Focusing a small telescope means sliding one tube by hand inside a fixed sleeve. This part fills the gap between them and supplies the drag.

- The sleeve has a groove 8 mm long, averaging 24.2 mm across, with a step at one end and a low bead at the other.
- The sliding tube is smooth ABS, 20 mm across.
- Sliding should take 2 to 8 N.
- The sliding assembly weighs about 37 g and must stay put with the telescope aimed 64° up.
- Groove and tube may each be 0.05 mm off per side.
- No lubricant, as lenses are close by.
- It has to be cheap at 50,000 a year.

A gap of 2.1 mm that varies by a tenth calls for something soft, whose force changes little with the fit. I use microcellular urethane foam with an adhesive back and a flocked face for the tube to slide on.

At 3 mm thick it is squeezed 0.9 mm, or 30%. With an estimated pressure of 25 kPa and friction of 0.3, the drag is 0.025 × 494 mm² × 0.3 = 3.7 N. The 37 g load pulls with only 0.33 N at 64°. Both estimates need a test on samples, as does the loss of drag when the foam takes a set.

The strip is 8 mm wide to fill the groove. It is die-cut flat and rolled in, covering 354° of the circle. The small open joint keeps its ends from overlapping.

The part in OpenSCAD (millimetres):

```openscad
// Liner. It is drawn at its free thickness, about the middle of the gap between groove and drawtube.

$fn = 96;

// foam in a groove of LINER_D, squeezed 30% (25 kPa); 0.4 more or less leaves a drag of 2 to 5 N
LINER_L = 8;
LINER_T = 3;
LINER_D = 24.2;
LINER_ARC = 354;
DRAW_D = 20;
LINER_R = (LINER_D + DRAW_D) / 4;

module liner() {
    rotate_extrude(angle = LINER_ARC)
        translate([LINER_R - LINER_T / 2, 0])
            square([LINER_T, LINER_L]);
}

liner();
```
